Behind the rover's roll pivot, something has to join the pivot shaft to the rear beam. That is your part.

The beam is square aluminium tube, 150 mm outside, 140 mm inside as measured, wall 5 mm. You may drill it as you like within 20 mm of its end. From the pivot's axis, on the face toward the pivot:
- The shaft's flange is 84 mm across with six 9 mm holes on a 66 mm circle, one of them straight above the axis, and a pilot 40 mm across and 10 mm long.
- Two stop lugs, one above and one below, have two M8 threads each, 17 mm either side of the upright centreline and 59.5 mm above or below the axis. Their screws come from behind.

Bending reaches 455 N m, and the stops bring 332 N m of twist. Eight leads leave the shaft's 25 mm bore. It must slide in without force. Two a year.

Two a year don't repay a casting, so this is a square of 6061 plate, 20 mm thick, milled to 139.7 mm. That leaves 0.15 mm a side in the tube. A 1 mm chamfer all round leads it in, and the corners are rounded to 4 mm.

The 40 mm bore centres the shaft and lets the leads through. Six M8 threads take its flange; four 9 mm holes pass the lug screws.

M6 screws through the tube enter the plate's edges: three on each side, two each above and below. Those two stand at ±30 mm, clear of the lug holes at ±17 mm. If they alone took the bending, 455 N m / 0.14 m = 3.3 kN would fall on each pair, or 1.6 kN a screw. Twist adds about 332 / 0.07 / 10 = 470 N each. In 20 mm plate, an M6 thread keeps 7 mm of metal on both sides.

The part in OpenSCAD (millimetres):

```openscad
// Shaft bulkhead.

$fn = 96;

CLEAR_M8 = 9;  // clearance hole, ISO 273 medium
PITCH_M6 = 1;  // ISO 261
TAP_DEPTH_M6 = 16;  // blind threads
EDGE = 0.5;  // lead-in chamfers
BEAM = 150;
BEAM_WALL = 5;
TUBE_ERROR = 0;  // both beams come from one length of tube: its inside is measured, the error is entered here, and then the plates are milled
BULKHEAD = BEAM - 2 * BEAM_WALL + TUBE_ERROR - 0.3;
BULKHEAD_T = 20;
BULKHEAD_CORNER = 4;
BULKHEAD_LEAD = 1;
BULKHEAD_SIDE_SCREWS = [-55, 0, 55];
BULKHEAD_TOP_SCREWS = [-30, 30];
TAPER_BORE = 40;
SHAFT_SCREW_R = 33;
LUG_DEPTHS = [50, 69];
LUG_SCREW_Y = 17;
eps = 0.01;

// The room of a blind tapped hole under z = 0: thread, three pitches of core hole, drill point.
module tapped(d, pitch, depth) {
    core = (d - pitch) / 2;
    floor_z = -depth - 3 * pitch;
    rotate_extrude()
        polygon([
            [0, eps], [0, floor_z - core * tan(20)], [core, floor_z],
            [core, -depth], [d / 2, -depth], [d / 2, eps]
        ]);
}

module rounded_square(size, r) {
    offset(r = r)
        square(size - 2 * r, center = true);
}

// A through bore with a lead-in at both ends.
module chamfered_bore(d, thickness) {
    r = d / 2;
    rotate_extrude()
        polygon([
            [0, -eps], [r + EDGE + eps, -eps], [r, EDGE],
            [r, thickness - EDGE], [r + EDGE + eps, thickness + eps], [0, thickness + eps]
        ]);
}

module through_hole(d) {
    translate([0, 0, -eps])
        cylinder(d = d, h = BULKHEAD_T + 2 * eps);
}

// A plate that fills the beam, with a lead-in all round, tapped M6 in its edges.
module bulkhead(thickness, bore) {
    difference() {
        hull() {
            linear_extrude(thickness)
                rounded_square(BULKHEAD - 2 * BULKHEAD_LEAD, BULKHEAD_CORNER - BULKHEAD_LEAD);
            translate([0, 0, BULKHEAD_LEAD])
                linear_extrude(thickness - 2 * BULKHEAD_LEAD)
                    rounded_square(BULKHEAD, BULKHEAD_CORNER);
        }
        chamfered_bore(bore, thickness);
        for (k = [0:3], across = k % 2 == 0 ? BULKHEAD_SIDE_SCREWS : BULKHEAD_TOP_SCREWS)
            rotate(90 * k)
                translate([BULKHEAD / 2, across, thickness / 2])
                    rotate([0, 90, 0])
                        tapped(6, PITCH_M6, TAP_DEPTH_M6);
    }
}

difference() {
    bulkhead(BULKHEAD_T, TAPER_BORE);
    for (k = [0:5])
        rotate(30 + 60 * k)
            translate([SHAFT_SCREW_R, 0, 0])
                through_hole(8);  // tapped M8
    for (x = [-1, 1], y = [-1, 1])
        translate([x * LUG_SCREW_Y, y * (LUG_DEPTHS[0] + LUG_DEPTHS[1]) / 2, 0])
            through_hole(CLEAR_M8);
}
```
